A robot's thigh consists of two upright side plates. This part ties them together at the back.

- Datum: hip axis at y = 0, z = 0; x = 0 midway between the plates; y forward.
- The plates' inner faces are at x = -66 and 66, and their rear edges at y = -40. Each has clearance holes for three M5 screws at y = -28, z = -212, -158 and -104.
- The plates carry the knee's bearings, on an axis at y = 0, z = -340. At the hip one plate is screwed to the drive, and the other turns on a bearing.
- The knee drive's sleeve ties the plates too. Its axis is at y = 56, z = -201, and six M5 screws on a circle of 106 mm hold each end.
- A cover sheet 2 mm thick, 96 x 76, goes on the rear with four M3 screws at x = -28 and 28, z = -165 and -115.
- Cables pass in front, so nothing may stand forward of y = -20.
- Worst load: the leg's turning drive twists the thigh about its length with 140 N m.
- Both legs need one, and they are mirror images. Four a year in all.

The twist sets the fastening. It pushes the plates opposite ways at the hip, with 140 N m over 132 mm = 1.06 kN each, and back again at the knee. So the ties between them must hold 1.06 kN x 340 mm = 361 N m. By friction an M5 screw holds about 7.4 kN x 0.15 = 1.1 kN. The web alone would slip: its outer screws, 108 mm apart, hold only 120 N m.

With the sleeve it holds. A shear of 2 kN along the web, 84 mm behind the sleeve's axis, takes 168 N m, and the web's three screws hold 3.3 kN. The other 193 N m twist the sleeve: each of its six screws gets 0.61 kN from that and at most 0.33 kN from the shear, 0.94 kN in all. So the thigh mustn't be loaded with either tie left out.

I mill it from 7075-T6, 132 wide, 128 high and 17 deep, with its rear face flush with the plates' edges at y = -40. Most of it is a 4 mm sheet, enough for eight turns of the cover's M3 threads. The full depth stays only at the sides, where six bosses reach 16 mm inward and give each M5 screw 11 mm of thread. Between the bosses, pockets leave side walls of 3 mm, with 11 mm corner radii for a stout cutter.

The lower edge is arched between the lowest bosses, 96 wide and 12 high. Left and right halves are alike, so one piece fits either leg. It is anodised.

The model, in CadQuery:

```python
"""Thigh web. Lies flush between the two plates, and makes a channel of them."""

import cadquery as cq

PITCH = {3: 0.5, 5: 0.8}


def grid(us, vs):
    return tuple((u, v) for u in us for v in vs)


def oblong(u0, u1, v0, v1, y0, y1, r=0):
    """A block between two levels of y, with its corners across y rounded."""
    block = cq.Workplane().box(u1 - u0, y1 - y0, v1 - v0, centered=False).translate((u0, y0, v0))
    return block.edges("|Y").fillet(r) if r else block


def tap_depth(d, grip, length):
    return length - grip + 4 * PITCH[d]


FAR = 400  # a cut that runs right through
PITCH_FACE = 76
PLATE_T = 10
INNER_X = -66
OUTER_X = PITCH_FACE - PLATE_T
WEB_Y = (-40, -23)
WEB_Z = (-222, -94)
WEB_SPOTS = grid((WEB_Y[1] - 5,), (-212, -158, -104))
PANEL_SPOTS = grid((-28, 28), (-165, -115))

web = oblong(INNER_X, OUTER_X, *WEB_Z, *WEB_Y)
web = web.cut(oblong(INNER_X + 16, OUTER_X - 16, -FAR, 0, WEB_Y[0] + 4, WEB_Y[1]))
for (_, low), (_, top) in zip(WEB_SPOTS, WEB_SPOTS[1:]):
    web = web.cut(oblong(INNER_X + 3, OUTER_X - 3, low + 6, top - 6, WEB_Y[0] + 4, WEB_Y[1], 11))
web = web.cut(oblong(INNER_X + 18, OUTER_X - 18, -FAR, WEB_Z[0] + 12, -FAR, 0, 14))  # arch over the knee

# M5 threads for the plates, M3 threads for the panel
depth = tap_depth(5, 5, 16)
web = web.cut(cq.Workplane("YZ", origin=(OUTER_X, 0, 0)).pushPoints(WEB_SPOTS).circle(5 / 2).extrude(-depth))
web = web.cut(cq.Workplane("YZ", origin=(INNER_X, 0, 0)).pushPoints(WEB_SPOTS).circle(5 / 2).extrude(depth))
web = web.cut(
    cq.Workplane("XZ", origin=(0, WEB_Y[0], 0)).pushPoints(PANEL_SPOTS).circle(3 / 2).extrude(-tap_depth(3, 2, 6))
)

result = web
```
